A thin harness runs along the floor of each hollow robot link, then up through a joint where it twists. It must be gripped just before the joint, so that the twist stays there.

- Harness: an air tube of 2 mm and four fine wires in a braid of 3.6 mm. The tube must not be pinched shut.
- Link floor: 5 mm thick, with two holes for M3 countersunk screws from below, 19 mm apart, one on each side of the harness.
- A toothed belt runs 10 mm above the floor.
- The joint's post begins 18 mm from the line of the screws.
- The harness is already laid when this part goes on.
- Two arms of two links each: 1,200 a year.

A small bridge over the harness is enough: 26 mm across, 8 mm along the line and 7 mm high. It stays 3 mm below the belt and 14 mm short of the post.

Its groove is 3.6 mm wide but only 3.2 mm deep. Screwed down until the feet meet the floor, it squeezes the braid by 0.4 mm and no further, however hard the screws are tightened. That holds the line without closing the tube.

Acetal is smooth against the braid and takes M3 threads through its full height. A 12 mm screw passes the 5 mm floor and fills the 7 mm of thread, ending flush. The saddle is milled from sheet in two set-ups.

The model, in build123d:

```python
"""Line saddle."""

from functools import cache
from build123d import *

SADDLE_SIZE = (8, 26, 7)
SADDLE_HOLES = 19
SADDLE_GROOVE = (3.6, 3.2)
UP = (0, 0, 1)
FLIP = Rot(180, 0, 0)
IN_FACE = (Align.CENTER, Align.CENTER, Align.MAX)
CUT = Mode.SUBTRACT


def from_below(points, z=0):
    return [Pos(x, y, z) * FLIP for x, y in points]


def drill(places, d, depth):
    """Holes into the face at each place; a tapped one has its thread's size."""
    with Locations(*places):
        Cylinder(d / 2, depth, align=IN_FACE, mode=CUT)


def block(xs, ys, zs, mode=Mode.ADD):
    with Locations((sum(xs) / 2, sum(ys) / 2, sum(zs) / 2)):
        Box(*(abs(b - a) for a, b in (xs, ys, zs)), mode=mode)


def prism(sketch, z0, z1, mode=Mode.ADD):
    extrude(Pos(0, 0, z0) * sketch, z1 - z0, dir=UP, mode=mode)


def plate(w, h, r, at=(0, 0)):
    with BuildSketch() as s, Locations(at):
        RectangleRounded(w, h, r)
    return s.sketch


SIDES = (-1, 1)
SADDLE_SCREWS = [(0, s * SADDLE_HOLES / 2) for s in SIDES]


@cache
def make_line_saddle():
    """Clamps the arm's harness on a link's floor, clear of the belt, so that it twists only in the joint"""
    (length, width, h), (groove, depth) = SADDLE_SIZE, SADDLE_GROOVE
    with BuildPart() as p:
        prism(plate(length, width, 2), 0, h)
        block((-length, length), (-groove / 2, groove / 2), (0, depth), CUT)
        drill(from_below(SADDLE_SCREWS), 3, h)
    return p.part


result = make_line_saddle()
```
